- Function: two of these tie the left and right sides of a saw's lower frame together and carry its cast iron machine base.
- Ends: they are welded to the inner sides of the side beams, which stand 360 mm apart. The tops are level with the side beams' tops, the height datum. The side beams' edges are rounded to 5 mm, so the top 5 mm of each end meets a curve.
- Base: it rests on two round pads on each cross beam, 50 mm across and 20 mm high, with 11 mm bores, 140 mm either side of the middle. An M10 cap screw, its head 16 mm across, comes up through each pad into the iron.
- Load: base and axes weigh an estimated 235 kg. If the base rocks on two pads, each takes 1,150 N.
- Room: an electronics box passes below, its roof 80 mm under the datum; it is lifted 6 mm as it slides in.
- Volume: 400 a year.

The tube lies flat, and both neighbours ask for that. On edge, a 100 mm tube would reach 20 mm below the roof of the electronics box. Its upper flat would also be only 40 mm wide, too narrow for a 50 mm pad. Laid flat, the 100 × 50 × 3 mm S235 section supports the whole pad and leaves 30 mm over the box.

Under each pad, an 11 mm hole in the top wall passes the M10 screw, and a 20 mm hole in the bottom wall lets in its 16 mm head and the key. The head bears on the inside of the top wall, so tightening doesn't crush the tube.

The pads stand 40 mm from the ends, which keeps bending low: 1,150 N × 40 mm = 46 N m, or about 4 MPa at the drilled section. The tube is sawn to 360 mm, drilled, and powder coated with the welded frame. Along each end's top wall, the weld fills the groove at the side beam's rounded edge, which opens from 0.4 mm at the wall's underside to 5 mm at its top.

The model, in OpenSCAD:

```openscad
// Cross beam. The origin is at the tube's middle, 25 mm under the height datum; x runs along the tube, and z up.

$fn = 96;

frame_half = 230;
tube_w = 50;
tube_h = 100;
tube_wall = 3;
tube_r = 5;
pad_x = 140;
clearance = 11; // M10
access_d = 20;
eps = 0.01;

module rounded_rectangle(w, h, r) {
    offset(r = r)
        square([w - 2 * r, h - 2 * r], center = true);
}

module box_section(w, h, wall, r) {
    difference() {
        rounded_rectangle(w, h, r);
        rounded_rectangle(w - 2 * wall, h - 2 * wall, r - wall);
    }
}

difference() {
    rotate([90, 0, 90])
        linear_extrude(height = 2 * (frame_half - tube_w), center = true)
            box_section(tube_h, tube_w, tube_wall, tube_r);

    for (x = [-pad_x, pad_x]) {
        translate([x, 0, tube_w / 2 - tube_wall - eps])
            cylinder(d = clearance, h = tube_wall + 2 * eps);
        translate([x, 0, -tube_w / 2 - eps])
            cylinder(d = access_d, h = tube_wall + 2 * eps);
    }
}
```
